Please draw the outer cap of the toy robot's shoulder; it should look like a heavy bolted joint. 200,000 a year.

Datum: the arm's mid-plane at the shoulder axis, x along the arm, z outward. At z 0 the cap meets the inner shoulder shell, 36.8 across. From that shell 2.3 mm screws come through at (0, ±12); their seats end at z −0.9 and the screws reach 6.2 further, the last 1.8 of it their point.

The arm is clamped between the two. It has a 1.8 web with 4.9 holes round the screws, a link 19 high that leaves forward and reaches z 8, and three spokes 9 wide and 0.9 deep at 110°, 180° and 250°. A half ring of 18.6 inner radius wraps the back. A 67 N outward pull at the fingertips reaches the cap's front edge as about 190 N. There are 32.5 mm of room outward.

The cap must clamp the arm as well as cover it. It is moulded in ABS, 1.6 thick, and opens at the seam, so a plain two-plate mould does.

It has a radius of 18.4 to fit inside the arm's ring and rises 22.2 to a shallow rounded top. Six round studs on the shoulder of the curve give the bolted look and add no pieces. They stand 0.7 high: at 1.2 each would overhang the curve beneath it by 0.07 and catch in the cavity, while at 0.7 nothing overhangs.

Two bosses pass through the arm's web and land on the inner shell's seats, so the screws pull shell to shell and the web can't turn. A notch 8.1 deep takes the link with 0.1 of play, and three shallow ones take the spokes.

The 190 N at the front edge pries the cap about its rear rim, twice as far away as the screws: 190 × 36.8 / (2 × 18.4) = 190 N each. Of the screw's 6.2 mm, 0.4 lies in the pilot's lead-in and 1.8 is its point, so 4 mm of thread carry this: 190 / (π × 2.3 × 4) = 190 / 29 = 6.6 MPa. ABS bears about 20 MPa in shear, so the threads hold.

The part in build123d (millimetres):

```python
"""Shoulder dome."""

from functools import cache
from math import acos, cos, degrees, radians, sin, sqrt, tan
from build123d import *

THIN = 1.6
DRAFT = 2
RIB_DRAFT = 0.6
WINDOW_DRAFT = 3
PILOT_D = 1.84
BOSS_D = 4.6
BALL_R = 18.4
BALL_TOP = 22.2
BALL_CAP = 30
BALL_BLEND = 13
BALL_STUDS, BALL_STUD_R, BALL_STUD_HIGH = 13.6, 2.6, 0.7  # higher studs would overhang the curve and catch in the cavity
WEB_HALF = 0.9
SPOKE_WIDE = 9
SPOKES = (110, 180, 250)
BALL_SCREWS = [(0, -12), (0, 12)]
LINK_HALF, LINK_WIDE = 9.5, 8


def polar(r, angle, about=(0, 0)):
    return about[0] + r * cos(radians(angle)), about[1] + r * sin(radians(angle))


def lean(height, draft=DRAFT):
    """How far a drafted wall moves over that height."""
    return height * tan(radians(draft))


def disc(r, *spots):
    with BuildSketch() as outline:
        with Locations(*spots or [(0, 0)]):
            Circle(r)
    return outline.sketch


def shape(*corners, r=0):
    clockwise = sum(a[0] * b[1] - a[1] * b[0] for a, b in zip(corners, corners[1:] + corners[:1])) < 0
    with BuildSketch() as outline:
        Polygon(*(corners[::-1] if clockwise else corners), align=None)
        if r:
            fillet(outline.vertices(), r)
    return outline.sketch


def rect(x0, x1, y0, y1, r=0):
    (x0, x1), (y0, y1) = sorted((x0, x1)), sorted((y0, y1))
    return shape((x0, y0), (x1, y0), (x1, y1), (x0, y1), r=r)


def oblong(at, long, wide, r=0):
    return rect(at[0] - long / 2, at[0] + long / 2, at[1] - wide / 2, at[1] + wide / 2, r)


def drafted(outline, z0, z1, draft=DRAFT, edge=0):
    """The outline drawn from z0 to z1, narrowing by the draft, with its far edge rounded."""
    with BuildPart() as body:
        extrude(outline, abs(z1 - z0), dir=(0, 0, 1), taper=draft)
        if edge:
            fillet(body.edges().group_by(Axis.Z)[-1], edge)
        if z1 < z0:
            mirror(about=Plane.XY, mode=Mode.REPLACE)
    return body.part.moved(Location((0, 0, z0)))


def pad(outline, z0, z1, draft=DRAFT, edge=0, mode=Mode.ADD):
    add(drafted(outline, z0, z1, draft, edge), mode=mode)


def pocket(outline, z0, z1, draft=RIB_DRAFT, edge=0):
    pad(outline, z0, z1, draft, edge, Mode.SUBTRACT)


def core_out(outline, tip, root, draft=RIB_DRAFT, mode=Mode.SUBTRACT):
    """A rib or boss that has this outline at its tip and thickens toward its root; by default it is left standing in a hollow."""
    with BuildSketch() as base:
        offset(outline, lean(abs(root - tip), draft), kind=Kind.INTERSECTION)
    pad(base.sketch, root, tip, draft, mode=mode)


def stand(outline, tip, root, draft=RIB_DRAFT):
    core_out(outline, tip, root, draft, Mode.ADD)


def pilots(spots, mouth, end):
    """Cored pilots for tapping screws, with a lead-in."""
    way = 1 if end > mouth else -1
    pocket(disc(PILOT_D / 2, *spots), mouth, end)
    pocket(disc(PILOT_D / 2 + 0.4, *spots), mouth, mouth + way * 0.5, 45)


def turned(profile, axis=Axis.Z, arc=360):
    """A profile of (radius, height) turned about Z, or one drawn in XY turned about X or Y."""
    with BuildPart() as body:
        revolve(Plane.XZ * profile if axis == Axis.Z else profile, axis, arc)
    return body.part


def domed(radius, top, cap, blend, base, draft=0):
    """Half section of a round end: a wall of that radius from the base, a blend, and a spherical cap with a radius of its own."""
    with BuildSketch() as profile:
        with Locations((0, top - cap)):
            Circle(cap)
        add(rect(0, radius, base, max(top - cap, base + 1)))
        add(shape((0, base), (radius, base), (radius - lean(top + 1 - base, draft), top + 1), (0, top + 1)), mode=Mode.INTERSECT)
        fillet(profile.vertices().filter_by(lambda v: v.X > 1).sort_by(Axis.Y)[-1], blend)
    return profile.sketch


def link_window(wall=BALL_R, play=0.1):
    """The notch for the link in a wall whose outer face is at that X."""
    half = LINK_HALF + lean(LINK_WIDE, WINDOW_DRAFT)
    return drafted(rect(wall - 6, wall + 4, -half, half), 0, LINK_WIDE + play, WINDOW_DRAFT)


def ball_notches():
    """Where the upper arm's link and spokes pass between the two shoulder shells."""
    add(link_window(), mode=Mode.SUBTRACT)
    for angle in SPOKES:
        pocket(oblong((BALL_R, 0), 6.4, SPOKE_WIDE + 0.4).rotate(Axis.Z, angle), 0, WEB_HALF, 0)


@cache
def shoulder_dome_skin():
    centre = BALL_TOP - BALL_CAP + sqrt((BALL_CAP - BALL_BLEND) ** 2 - (BALL_R - 0.3 - BALL_BLEND) ** 2)
    slope = degrees(acos((BALL_STUDS - BALL_R + 0.3 + BALL_BLEND) / BALL_BLEND))
    r, z = polar(BALL_BLEND + BALL_STUD_HIGH - BALL_STUD_R, slope, (BALL_R - 0.3 - BALL_BLEND, centre))
    with BuildPart() as skin:
        add(turned(domed(BALL_R, BALL_TOP, BALL_CAP, BALL_BLEND, 0, DRAFT)).rotate(Axis.Z, 30))
        with Locations((0, 0, z)), PolarLocations(r, 6):
            Sphere(BALL_STUD_R, rotation=(90, 0, 180))  # its poles and seam lie inside the dome, clear of the stud's edge
    return skin.part


@cache
def make_shoulder_dome():
    with BuildPart() as room:
        add(turned(domed(BALL_R - THIN, BALL_TOP - THIN, BALL_CAP - THIN, BALL_BLEND - THIN, 0, DRAFT)))
    with BuildPart() as dome:
        add(shoulder_dome_skin())
        add(room.part, mode=Mode.SUBTRACT)
        with BuildPart(mode=Mode.PRIVATE) as bosses:
            stand(disc(BOSS_D / 2, *BALL_SCREWS), -WEB_HALF, BALL_TOP)
            add(turned(domed(BALL_R - 0.8, BALL_TOP - 0.8, BALL_CAP - 0.8, BALL_BLEND - 0.8, -2, DRAFT)), mode=Mode.INTERSECT)
        add(bosses.part)
        pilots(BALL_SCREWS, -WEB_HALF, 14)
        ball_notches()
    return dome.part


result = make_shoulder_dome()
```
